The two jaws of a log grapple are pushed apart at their levers by one floating cylinder. Without a tie between them, both could swing the same way. This part joins a crank on one jaw to a crank on the other and makes them turn in opposite directions.

Requirements:
- crank pins 281.9 mm apart, 24.85 mm diameter, parallel;
- hardened, greased bushes, 25 x 30 mm, run on the pins and are renewed when worn;
- at each end the part works in a 16 mm gap between two plates;
- in normal use the load is small, but with one jaw stopped by a stump it is 58 kN, pull or push depending on which jaw is stopped;
- mud, bark and rain.

Make 500 a year.

The 58 kN comes as a push as well as a pull, which rules out anything slender. A straight flat bar does it. I make it 15 mm thick, which leaves 0.5 mm a side in the 16 mm gap and gives the bushes their length.

The waist is 28 mm wide: 58,000 / (28 x 15) = 138 MPa, well under the 355 of S355. I put its buckling load at about 94 kN, to be tested. The eyes are R30 round a 30 mm bore, so each has 2 x 15 x 15 = 450 mm² beside the bush, a little more than the waist's 420. R20 blends join eye and bar without a notch.

The outline is cut from plate. The two bores are then machined, because the press fit of the bushes and the 281.9 mm between them need better than a cut edge.

CAD program (build123d, mm):

```python
"""Timing link."""

import math
from build123d import *

def polar(r, angle, at=(0, 0)):
    return (at[0] + r * math.cos(math.radians(angle)), at[1] + r * math.sin(math.radians(angle)))


PIVOT_X = 150
CRANK = 56
CRANK_A, CRANK_B = -84, 136  # degrees: below pivot A, above pivot B
CRANK_A_AT, CRANK_B_AT = polar(CRANK, CRANK_A), polar(CRANK, CRANK_B)
LINK_RUN, LINK_RISE = 2 * PIVOT_X + CRANK_A_AT[0] + CRANK_B_AT[0], CRANK_B_AT[1] - CRANK_A_AT[1]
LINK_L = math.hypot(LINK_RUN, LINK_RISE)
LINK_W = 28
LINK_T = 15
LINK_EYE_R = 30
LINK_BORE = 30
LINK_BLEND = 20

with BuildPart() as link:
    with BuildSketch() as bar:
        Rectangle(LINK_L, LINK_W, align=(Align.MIN, Align.CENTER))
        with Locations((0, 0), (LINK_L, 0)):
            Circle(LINK_EYE_R)
        fillet(bar.vertices().filter_by(lambda v: abs(abs(v.Y) - LINK_W / 2) < 0.01), LINK_BLEND)
    extrude(amount=LINK_T)
    with Locations((0, 0), (LINK_L, 0)):
        Hole(LINK_BORE / 2)

result = link.part
```
